- Closes the outer side of a mower's plastic caster wheel and keeps grass off its bearing and axle clip.
- Datum: the seam plane, where the wheel's rim ends. There the rim is 90 mm outside and 86 mm inside.
- Three bosses in the wheel, on a 26 mm radius and 120° apart, end 6 mm inside the seam. They are bored for 3.5 × 13 mm thread-forming screws with 6.6 mm heads.
- The axle, 8 mm, ends 1 mm inside the seam and doesn't turn with the wheel.
- The cap may stand out by up to 8 mm.
- It is knocked by stones and edging, and is always damp. 40,000 a year.

PP takes knocks without cracking and doesn't take up water. The cap is a moulded dish, 2.3 mm thick in its face and about 4 mm at its edge, standing 6 mm out from the seam. Its inside face is 4.7 mm clear of the axle's end, so nothing rubs.

A lip reaches 2 mm into the rim, with 0.2 mm or a little more of play all round. It centres the cap and makes a longer way in for grass. Outside, the cap is flush with the rim at 90 mm, and a rounded edge lets it slide off obstacles.

Three hollow posts reach down to the wheel's bosses. The screw heads sit at the bottom of 11 mm recesses, nearly 10 mm below the face, on a floor 2.2 mm thick, where they can't catch.

The model, in build123d:

```python
"""Caster cap. z runs outward along the axle from the wheel's middle; the seam is at z = 19."""

import math
from build123d import *

CASTER_R = 47
CASTER_HALF = 25
CAP_SCREW_R = 26
CAP_SCREW_ANGLE = 238
CAP_SEAM, CAP_BOSS_Z, CAP_SCREW_Z = 19, 13, 15.2


def tan(degrees):
    return math.tan(math.radians(degrees))


def polar(r, degrees):
    return r * math.cos(math.radians(degrees)), r * math.sin(math.radians(degrees))


def corner_arcs(corners, z, inset):
    """Start, middle and end of each corner (x, y, radius) of an outline that is moved inward by inset."""
    spots = [Vector(c[0], c[1], z) for c in corners]
    way = math.copysign(1, sum(a.X * b.Y - b.X * a.Y for a, b in zip(spots, spots[1:] + spots[:1])))
    arcs = []
    for k, corner in enumerate(corners):
        a, b = (spots[k] - spots[k - 1]).normalized(), (spots[(k + 1) % len(spots)] - spots[k]).normalized()
        mitre = Vector(-a.Y - b.Y, a.X + b.X) * (way / (1 + a.dot(b)))
        convex, tip = math.copysign(1, a.cross(b).Z * way), spots[k] + mitre * inset
        r = max(corner[2] - convex * inset, 0.3) if len(corner) > 2 and corner[2] else 0
        run = r * math.sqrt(max(1 - a.dot(b), 0) / (1 + a.dot(b)))
        arcs.append((tip - a * run, tip + mitre * (convex * r * (1 - 1 / mitre.length)), tip + b * run))
    return arcs


def outline(corners, z=0, inset=0):
    arcs, edges = corner_arcs(corners, z, inset), []
    for (start, middle, end), after in zip(arcs, arcs[1:] + arcs[:1]):
        edges += [Edge.make_three_point_arc(start, middle, end)] if (end - start).length > 1e-6 else []
        edges.append(Edge.make_line(end, after[0]))
    return Wire(edges)


def peg(at, d, z0, z1, draft=1.0):
    """A round boss or core pin, d across at z0."""
    plane, far = Plane((at[0], at[1], z0), z_dir=(0, 0, z1 - z0)), d / 2 - abs(z1 - z0) * tan(draft)
    return Solid.make_cone(d / 2, far, abs(z1 - z0), plane) if draft else Solid.make_cylinder(d / 2, abs(z1 - z0), plane)


def turned(profile, at=(0, 0)):
    """The profile (r, z, radius) revolved about an upright axis."""
    return Pos(at[0], at[1]) * Solid.revolve(Face(Plane.XZ.location * outline(profile)), 360, Axis.Z)


def cap_screws():
    return [polar(CAP_SCREW_R, CAP_SCREW_ANGLE + 120 * k) for k in range(3)]


r, seam, top = CASTER_R - 2, CAP_SEAM, CASTER_HALF
with BuildPart() as cap:
    add(turned([(0, top), (r - 1.5, top, 3.5), (r - 0.02, seam + 1.3), (r, seam), (r - 2.2, seam), (r - 2.4, seam - 2), (r - 3.9, seam - 2), (r - 4.3, top - 2.3, 1), (0, top - 2.3)]))
    add([peg(p, 14.6, top - 1, CAP_BOSS_Z, 1.5) for p in cap_screws()])
    add([body for p in cap_screws() for body in (peg(p, 11, top, CAP_SCREW_Z, 1.5), peg(p, 3.9, CAP_BOSS_Z, CAP_SCREW_Z + 1, -1))], mode=Mode.SUBTRACT)
    add([turned([(q - 0.4, top), (q - 0.25, top - 0.5), (q + 0.25, top - 0.5), (q + 0.4, top)]) for q in (9.4, 11.2)], mode=Mode.SUBTRACT)

result = cap.part
```
